- An underwater vehicle of 99 kg is lifted by its pressure hull. This part carries the lifting lug and passes the load into the hull.
- Hull: a finished aluminium barrel of 204 mm diameter with a 7 mm wall, in full temper. It may not be heated, nor drilled through. Shallow dimples are allowed.
- The part can slide on over the barrel's open end.
- Lug: aluminium, weldable, with a foot 34 mm wide and 50 long, on top of the hull. The foot will be shaped to suit. Its middle is the datum.
- Free length on the barrel: 34 mm forward of the datum, where cable ports begin, and 68 aft.
- Load: a 3 g jerk, 2.9 kN, mainly upward but also slanting.
- Sea water must not creep in between part and hull.
- Quantity: six a year.

The lug has to be welded, yet the barrel must keep its temper. So the weld goes on a separate ring, which is slid over the barrel and bonded once it is cold.

The ring is turned from 6061-T6 tube to 212 mm outside and 58 wide. That leaves 4 mm beyond each end of the lug for the weld, and stays 5 mm clear of the ports. The wall is 3.9 mm. An upward pull of 2.9 kN puts 1.5 kN into each side of the ring, or under 7 MPa.

The bore is 204.2 mm: 0.1 mm all round for epoxy, which also shuts out the sea. The weld can pull the ring out of round by more than that, so the bore is left 2 mm under size and turned to 204.2 mm after welding. A slanting pull spreads over 372 cm² of glue, at less than 0.1 MPa.

Two M4 threads, 15 degrees to either side of the top and 20 mm aft of the middle, take screws whose tips sit in dimples in the barrel. They hold the ring in place even if the bond lets go. They go in with thread locker, which keeps the sea out of the threads.

The part in OpenSCAD (millimetres):

```openscad
// Lifting girdle. The origin is on the hull's axis at the ring's forward end, 29 mm forward of the lug's middle; z runs aft and y up.

$fn = 360;
eps = 0.1;

HULL_D = 204;

// the lug is welded to this ring, so that the barrel keeps its temper
GIRDLE_D = 212;
GIRDLE_W = 58;
GIRDLE_SCREWS = [75, 105];
GIRDLE_SCREW_Y = 20;
GLUE_GAP = 0.2;

SCREW_D = 4;
SCREW_DEPTH = 4.5;
CHAMFER = 0.3;

// A turned ring with all four edges chamfered
module disc(d, bore, thickness, c = CHAMFER) {
    ro = d / 2;
    ri = bore / 2;
    rotate_extrude()
        polygon([
            [ri + c, 0],
            [ro - c, 0],
            [ro, c],
            [ro, thickness - c],
            [ro - c, thickness],
            [ri + c, thickness],
            [ri, thickness - c],
            [ri, c]
        ]);
}

// Holes drilled from the diameter d towards the axis
module radial_holes(hole_d, depth, d, z, angles) {
    for (a = angles)
        rotate([0, 0, a])
            translate([d / 2 - depth, 0, z])
                rotate([0, 90, 0])
                    cylinder(d = hole_d, h = depth + eps);
}

difference() {
    disc(GIRDLE_D, HULL_D + GLUE_GAP, GIRDLE_W);
    radial_holes(SCREW_D, SCREW_DEPTH, GIRDLE_D, GIRDLE_W / 2 + GIRDLE_SCREW_Y, GIRDLE_SCREWS);
}
```
